- Job: one of four points by which a crane lifts a 1,550 kg transformer.
- It stands on top of a steel tube, 50 wide with a flat of 35 between its rounded corners. The tube runs lengthwise, and the top face is the datum.
- A shackle with a 28 mm pin goes through it, so the pin lies across the tube.
- Worst plumb lift: two of the four points carry everything, 7.6 kN each.
- Worst slanted lift: four equal legs at 30° from plumb, 4.4 kN each. Seen from above, the leg points 27° off the tube's length.
- Both loads are at rest; double them for jerks.
- Room: up to 150 above the tube.
- Dry indoor air. 1,200 a year.

The pull leans mostly along the tube, so a flat plate standing lengthwise takes it edge-on and leaves its long sides free for welding. I laser-cut it from 12 mm S355, which fits on the 35 flat.

The eye is 35, so a 28 pin goes in easily and can tilt. Its centre is 35 up, which leaves 17.5 of metal below and beside it and 14.5 above in a plate 70 wide and 67 high. The plumb lift, doubled for jerks, gives 15,200 / (35 x 12) = 36 MPa beside the eye.

The slanted leg decides the thickness more than the plumb one. Its crosswise share, doubled too, is 8,800 x sin 30° x sin 27° = 2.0 kN, acting 52.5 above the weld. That bends the root with 105 N m, or 62 MPa on 70 x 12. The upper corners are cut off at 11.

The part in build123d (millimetres):

```python
"""Lifting lug."""

from build123d import *

LUG_T = 12
LUG_W = 70
LUG_H = 67
LUG_CORNER = 11
LUG_EYE = 35
LUG_EYE_Z = 35
thickness = LUG_T
width = LUG_W
height = LUG_H
corner = LUG_CORNER
hole = LUG_EYE
hole_z = LUG_EYE_Z

with BuildPart() as part:
    with BuildSketch(Plane.YZ) as outline:
        Rectangle(width, height, align=(Align.CENTER, Align.MIN))
        chamfer(outline.vertices().group_by(Axis.Y)[-1], corner)
        with Locations((0, hole_z)):
            Circle(hole / 2, mode=Mode.SUBTRACT)
    extrude(amount=thickness / 2, both=True)

result = part.part
```
